Three electronic units ride above the power board of a drone, 60 a year. We need what carries them.

Datum is the body's centre, y aft, in mm. Four M3 standoffs rise from the board at (±25, −58) and (±25, 62). From their tops to the deck above there are 20 mm. The mission computer, 40 x 52 x 15, is centred at y = −72. The network hub, 36 x 36 x 7, is centred at y = 62. Both have M3 threads in their undersides at x = ±12, 5.5 deep. The autopilot, 44 x 70 x 13, sits at the centre on 2 mm of adhesive foam.

Together they weigh 165 g, and landings reach 3 g. Live 21.6 V plugs stand from x = ±34.4 outward, and leads rise between them and this part. Other leads pass upright at y = −104 and 103.

A loose wire or a dropped screw over a live board is the real risk here. The load is only 0.165 x 9.81 x 3 = 5 N. So the tray is phenolic laminate, which insulates, and it is routed from sheet with no tooling.

It is 2 mm thick. With 15 mm of computer, or of autopilot on its foam, that makes 17 mm and leaves 3 mm under the deck.

At 60 mm wide it leaves 4.4 mm on each side for the leads that climb past the plugs. It runs from y = −100 to 82, so both cased units lie on it over their whole length, and it stays clear of the upright leads at front and rear. The corners have a 5 mm radius, which is kind to cables.

There are eight 3.2 mm holes: four for the standoffs, and two for each cased unit, screwed from below. The autopilot needs none, since its foam sticks to the plain middle.

CAD program (CadQuery, mm):

```python
"""Tray."""

import cadquery as cq

M3_CLEAR = 3.2
PLATE_T = 2
TRAY_HOLES = [(a * 25, y) for y in (-58, 62) for a in (1, -1)]
TRAY_X, TRAY_YS = 30, (-100, 82)
COMPUTER_Y = -72
SWITCH_Y = 62
UNIT_SCREW_X = 12

TRAY_UNIT_SCREWS = [(a * UNIT_SCREW_X, y) for y in (COMPUTER_Y, SWITCH_Y) for a in (1, -1)]

tray = (
    cq.Workplane("XY", origin=(0, sum(TRAY_YS) / 2, 0))
    .rect(2 * TRAY_X, TRAY_YS[1] - TRAY_YS[0])
    .extrude(PLATE_T)
    .edges("|Z")
    .fillet(5)
)

result = (
    tray.copyWorkplane(cq.Workplane("XY", origin=(0, 0, PLATE_T)))
    .pushPoints(TRAY_HOLES + TRAY_UNIT_SCREWS)
    .hole(M3_CLEAR)
)
```
